All air lines of a figure's upper body pass up through the hollow middle of its waist bearing. The passage is built from three metal pieces with steps between them, and the lines need a smooth lining. Depths count down from the top face.
- 0 to 16 mm: bore 32 mm.
- 16 to 27 mm: the bearing's own bore, 35 mm.
- 27 to 52 mm: bore 32 mm, ending in a sharp lower edge.
- All three turn together, 25° each way, while the lines below stand still.
- The bundle is 29 mm thick when gathered, and made of loose soft tubes.
- The lining goes in from above and must not drop through.
- Three are needed a year.

The bundle leaves only 3 mm of the 32 mm bore, so the wall decides this part. I print it from PA12 powder with a 1.2 mm wall and 31.8 mm outside. That keeps a 29.4 mm passage. It is a close fit, and the tubes must be laid loosely so that they can shift past each other.

Powder prints come out grainy and up to about 0.3 mm off size; at 32.1 mm the sleeve would not enter the 32 mm bores. So I sand the outside until it slides in, and the bore with its rounded ends until it is smooth to the touch.

One sleeve runs the whole way. It bridges the 11 mm step at the bearing, where separate bushes would leave two more edges. It reaches 1 mm below the lower piece, so the sharp rim there never touches a tube.

A flange 34.8 mm across and 2 mm thick rests on the top face and stops the sleeve from dropping; glue keeps it in place. The bore is rounded to 1.5 mm at the top and 0.7 mm at the bottom, where the bundle twists against it.

The part in build123d (millimetres):

```python
"""Loom bush. Keeps the bundle of lines off the edges of the bearing, of the piece under it (the crank) and of the piece over it (the turntable).

z points up; the top face, on which the flange rests, lies at z = 137.
"""

import math
from build123d import *

YAW_PASSAGE = 32
YAW_CRANK_Z = (85, 93)
TABLE_Z = (127, 137)


def outline(points):
    """A face through corners (u, v) or (u, v, radius)."""
    ends = []
    for before, here, after in zip([points[-1], *points], points, [*points[1:], points[0]]):
        p, radius = Vector(*here[:2]), here[2] if len(here) > 2 else 0
        a, b = (Vector(*before[:2]) - p).normalized(), (Vector(*after[:2]) - p).normalized()
        half = math.acos(max(-1, min(1, a.dot(b)))) / 2
        back = radius / math.tan(half)
        ends.append([p + a * back, p + (a + b).normalized() * (radius / math.sin(half) - radius), p + b * back] if radius else [p])
    edges = []
    for corner, following in zip(ends, [*ends[1:], ends[0]]):
        if len(corner) == 3:
            edges.append(Edge.make_three_point_arc(*corner))
        if (following[0] - corner[-1]).length > 1e-6:
            edges.append(Edge.make_line(corner[-1], following[0]))
    return Face(Wire(edges))


def turned(*points):
    """Revolves a half section (radius, z) about z and adds it to the part in hand."""
    revolve(Plane.XZ * outline(points), Axis.Z)


outside, top = YAW_PASSAGE / 2 - 0.1, TABLE_Z[1]
with BuildPart() as bush:
    turned((outside - 1.2, YAW_CRANK_Z[0] - 1, 0.7), (outside, YAW_CRANK_Z[0] - 1, 0.4), (outside, top), (outside + 1.5, top), (outside + 1.5, top + 2), (outside - 1.2, top + 2, 1.5))

result = bush.part
```
